- Purpose: closes the open side of a robot finger's middle segment, over the servo horns. It must come off for service and show no screw on its face.
- Datum: the segment's near joint axis and middle plane; x to the fingertip, y to the open side, z to the finger's back. The far joint is at x = 26.
- The segment's other wall, which it should match: belly at z = -9, top at 15.5, near end a 15 mm arc about (6, 6), far end near x = 28.5.
- Horn screws reach y = 11.4. The segment may reach y = 12.5, as the next finger is close.
- One 2 mm screw runs along z at x = 12, y = 8.8. There is 1 mm of free height for this part at z = -7.2, under its head, and at z = 11.
- The cap above has a pocket: x -3.2 to 1.2, y 10.1 to 11.5, up to z = 17.2.
- No load but handling.
- 100 a year.

Between the horn screws and the segment's outer limit there is 1.1 mm. The cover is therefore a skin 1 mm thick, from y = 11.5 to 12.5, and clears the screw heads by only 0.1 mm. That gap needs checking on the first finger.

To keep the face plain, it is held from inside. Two lugs, each 1 mm thick with a 2.3 mm hole, reach in to the segment's long screw. The lower lug lies under the screw's head and the upper one above the servo's jaws, so the same screw that closes the segment holds the cover. A tab 4 mm wide stands 1.5 mm above the top edge, in the cap's pocket, and keeps the near end from springing out.

Thin skin, inward lugs and tab come out in one piece when printed in PA12. The outline follows the opposite wall, with a shallow scallop in the belly edge and 0.4 mm chamfers.

The model, in OpenSCAD:

```openscad
// Middle cover.

$fn = 192;

M2_CLEAR = 2.3;
PLAY = 0.3;  // the chamfer on the tab's end
SNUG = 0.2;  // the gap a side, round the tab in its pocket
PINCH_X = -14;
PINCH_Y = 8.8;
BASE = 37;
MIDDLE = 26;
HALF = 12.5;
SIDE_COVER = 1;
COVER_IN = HALF - SIDE_COVER;
BELLY = -9;
SEAM = 15.5;
HEEL_R = 15;  // the round at a segment's near end
HEEL_AT = 6;
MIDDLE_FRONT = [27.5, 28.6, 28.5];  // x of the far end at belly, waist and top
SCALLOP_FROM = 11;  // in the belly edge of each side
SCALLOP_TO = 23;
SCALLOP_DEEP = 1.5;
SCALLOP_WIDE = 2;
JAW_TOP = 11;
POST = 2.7;  // half a lug's width
SCREW_SEAT = -7.2;  // the face under the screw's head
TAB_XS = [-3, 1];
TAB_HIGH = 1.5;
TOE_R = 3;  // the round between belly and far end
EDGE = 0.4;  // the chamfer round the outside
eps = 0.01;

screw = MIDDLE + PINCH_X;

// The centre of the circle through three points.
function centre(p, q, s) =
    let (a = q - p, b = s - p)
    p + [b.y * (a * a) - a.y * (b * b), a.x * (b * b) - b.x * (a * a)] / (2 * cross(a, b));

// A block between two values on each axis.
module block(xs, ys, zs) {
    translate([xs[0], ys[0], zs[0]])
        cube([xs[1] - xs[0], ys[1] - ys[0], zs[1] - zs[0]]);
}

// The side view, drawn in by inset; it runs on above the seam.
module side(front, inset = 0) {
    belly_end = [front[0], BELLY];
    c = centre(belly_end, [front[1], HEEL_AT], [front[2], SEAM]);
    r = norm(belly_end - c);
    toe_z = BELLY + TOE_R;
    toe_x = c.x + sqrt(pow(r - TOE_R, 2) - pow(toe_z - c.y, 2));
    low = asin((toe_z - c.y) / (r - TOE_R));
    high = asin((SEAM + 1 - c.y) / r);
    steps = 24;

    hull() {
        translate([HEEL_AT, HEEL_AT]) circle(HEEL_R - inset);
        translate([toe_x, toe_z]) circle(TOE_R - inset);
        polygon([
            [HEEL_AT, HEEL_AT],
            for (i = [0:steps])
                let (a = low + (high - low) * i / steps)
                c + (r - inset) * [cos(a), sin(a)]
        ]);
    }
}

// A slab of the side view, from the cover's inner face out to y.
module slab(y, inset = 0) {
    translate([0, y, 0]) rotate([90, 0, 0])
        linear_extrude(y - COVER_IN) side(MIDDLE_FRONT, inset);
}

// The cover's plate: a round heel, and a scallop in the belly edge.
module plate() {
    scallop_half = (SCALLOP_TO - SCALLOP_FROM) / 2;
    scallop_r = (pow(scallop_half, 2) + pow(SCALLOP_DEEP, 2)) / (2 * SCALLOP_DEEP);

    difference() {
        hull() {
            slab(HALF - EDGE);
            slab(HALF, EDGE);
        }
        block([-HEEL_R, BASE], [COVER_IN - 1, HALF + 1], [SEAM, SEAM + HEEL_R]);
        translate([SCALLOP_FROM + scallop_half, HALF, BELLY + SCALLOP_DEEP - scallop_r])
            rotate([90, 0, 0])
                cylinder(r = scallop_r, h = 2 * SCALLOP_WIDE, center = true);
    }
}

module lugs() {
    difference() {
        for (z = [SCREW_SEAT, JAW_TOP])
            block([screw - POST, screw + POST], [PINCH_Y - POST, COVER_IN + eps], [z, z + SIDE_COVER]);
        translate([screw, PINCH_Y, BELLY])
            cylinder(d = M2_CLEAR, h = SEAM - BELLY);
    }
}

module tab() {
    ys = [COVER_IN - SIDE_COVER - SNUG, COVER_IN - SNUG];
    foot = SEAM - SIDE_COVER;
    top = SEAM + TAB_HIGH;

    block(TAB_XS, [ys[0], COVER_IN + eps], [foot, SEAM]);
    hull() {
        block(TAB_XS, ys, [foot, top - PLAY]);
        block(TAB_XS + [PLAY, -PLAY], ys + [PLAY, -PLAY], [foot, top]);
    }
}

union() {
    plate();
    lugs();
    tab();
}
```
